A hydraulic ram closes a gripper by turning a shaft. Design the piece between ram and shaft.

Datum: the shaft's axis.
- The shaft is 31.69 mm across. An 8 mm hardened pin, 60 mm long, crosses it and must carry the torque. Its hole lies along the line from the shaft to the ram's pin.
- The ram's pin is 10 mm across, parallel to the shaft and 66 mm from it. It must sit tight in this part and turn in the ram's fork.
- The fork's slot is 14 mm wide.
- The ram pushes with up to 4.7 kN while the shaft swings through 57 degrees.
- The gripper works outdoors, in mud and spray.
- 1,500 a year.

The 14 mm slot sets the thickness: 12.7 mm plate leaves 0.65 mm each side. The profile is laser-cut in mild steel. The 31.75 mm shaft bore and the pin holes are then machined, and the part is zinc-plated.

The torque is at most 4.7 × 66 = 310 N m. At the shaft's surface the cross pin passes it on with 310/31.7 = 9.8 kN each side. The pin is 60 mm long, so it bears on 14 mm of metal at each side: 9,800/(8 × 14) = 88 MPa. The hole for it is drilled on edge in a jig, since only 2.3 mm of plate remains above and below.

From the hub the arm narrows to about 26 mm. There 4.7 kN acts 28 mm further out and gives about 90 MPa. The ram pin's hole is reamed 0.03 mm under size, to hold the pin by its press fit.

The part in CadQuery (millimetres):

```python
"""Jaw lever."""

import cadquery as cq

LEAD_IN = 0.5
PRESS = 0.03
PLATE = 12.7

JAW_HUB = 30
JAW_BORE = 31.75
LEVER_LENGTH = 66
LEVER_PIN = 8
PIN_DEPTH = 2 * JAW_HUB + 3

# outline
lever = (
    cq.Workplane("XY")
    .polyline([
        (-JAW_HUB, -JAW_HUB), (JAW_HUB, -JAW_HUB), (JAW_HUB, 14), (13, 38),
        (12, LEVER_LENGTH + 12), (-12, LEVER_LENGTH + 12), (-13, 38), (-JAW_HUB, 14),
    ])
    .close()
    .extrude(PLATE)
)
lever = lever.edges("|Z").filter(lambda e: 0 < e.Center().y < 50).fillet(20)
lever = lever.edges("|Z and <Y").fillet(12)
lever = lever.edges("|Z and >Y").fillet(10)

# shaft bore with its lead-in, and pin hole
lever = (
    lever.faces(">Z").workplane(origin=(0, 0, 0))
    .cskHole(JAW_BORE, JAW_BORE + 2 * LEAD_IN, 90)
    .faces(">Z").workplane(origin=(0, LEVER_LENGTH, 0))
    .hole(10 - PRESS)
)

# cross pin
cross_pin = (
    cq.Workplane("YZ", origin=(0, -JAW_HUB, PLATE / 2))
    .polyline([
        (-0.5, 0), (-0.5, LEVER_PIN / 2), (PIN_DEPTH, LEVER_PIN / 2),
        (PIN_DEPTH + 0.6 * LEVER_PIN / 2, 0),
    ])
    .close()
    .revolve(360, (0, 0), (1, 0))
)

result = lever.cut(cross_pin)
```
